Each wheel of a toy car carries ten small free rollers at its rim. This part is the hard inside of a roller, and eight million are needed a year, so grams and seconds count. Distances are from the roller's middle.

- It turns freely on a fixed steel pin, 2 mm across and 30 mm long, without lubrication.
- The wheel's frame stands at ±12.5 mm and takes the end thrust.
- A soft elastomer tread is moulded onto it between ±10.8 mm. The tread's outer radius is 6.3 mm in the middle and 5.3 mm at its ends, and it must not creep or peel off.
- One roller may carry a whole wheel's share of a leaning child, 31 N.
- Indoor floors with hair and grit.

Polypropylene is cheap and light, runs dry on steel at these loads, and bonds to a thermoplastic elastomer moulded over it.

The core is 24.6 mm long, which leaves 0.2 mm at each end. It is 9.2 mm across at the ends and 9.6 mm in the middle. That taper lets both mould halves draw, and the thicker waist keys the tread against sliding off endways.

Left solid, the wall between bore and tread would be about 3.5 mm thick and slow to cool. A ring-shaped groove from each end leaves two thin tubes, 0.8 to 1.2 mm thick, joined by a 1.3 mm web in the middle. That saves material and cooling time on every one of the eight million.

The bore is 2.12 mm in the middle and opens to 2.4 mm at the ends, where the core pins leave it.

The part in FreeCAD (millimetres):

```python
"""Roller core."""

import math

import FreeCAD as App
import Part
from FreeCAD import Vector

RIB = 1.3
DRAFT = 0.7
PIN_D = 2
CORE_HALF = 12.3
CORE_D = 9.2
CORE_GROOVE = (2.0, 3.8)            # radii between which a roller is cored out from each end


def slope(degrees):
    return math.tan(math.radians(degrees))


def turned(profile):
    """A profile of (radius, z) revolved about the z axis."""
    points = [Vector(r, 0, z) for r, z in profile]
    face = Part.Face(Part.makePolygon(points + points[:1]))
    return face.revolve(Vector(0, 0, 0), Vector(0, 0, 1), 360)


def core_r(z):
    """The core is thickest in the middle, which gives it draft and keys the sleeve."""
    return CORE_D / 2 + (CORE_HALF - abs(z)) * slope(1)


def make_roller_core():
    (hub, rim), bore, lean = CORE_GROOVE, (PIN_D + 0.12) / 2, CORE_HALF * slope(DRAFT)
    half = [
        (core_r(CORE_HALF - 0.3), CORE_HALF - 0.3),
        (CORE_D / 2 - 0.3, CORE_HALF),
        (rim, CORE_HALF),
        (rim - lean, RIB / 2),
        (hub + lean, RIB / 2),
        (hub, CORE_HALF),
        (bore + lean, CORE_HALF),
    ]
    return turned([(core_r(0), 0), *half, (bore, 0), *[(r, -z) for r, z in half[::-1]]])


result = make_roller_core()
Part.show(result)
```
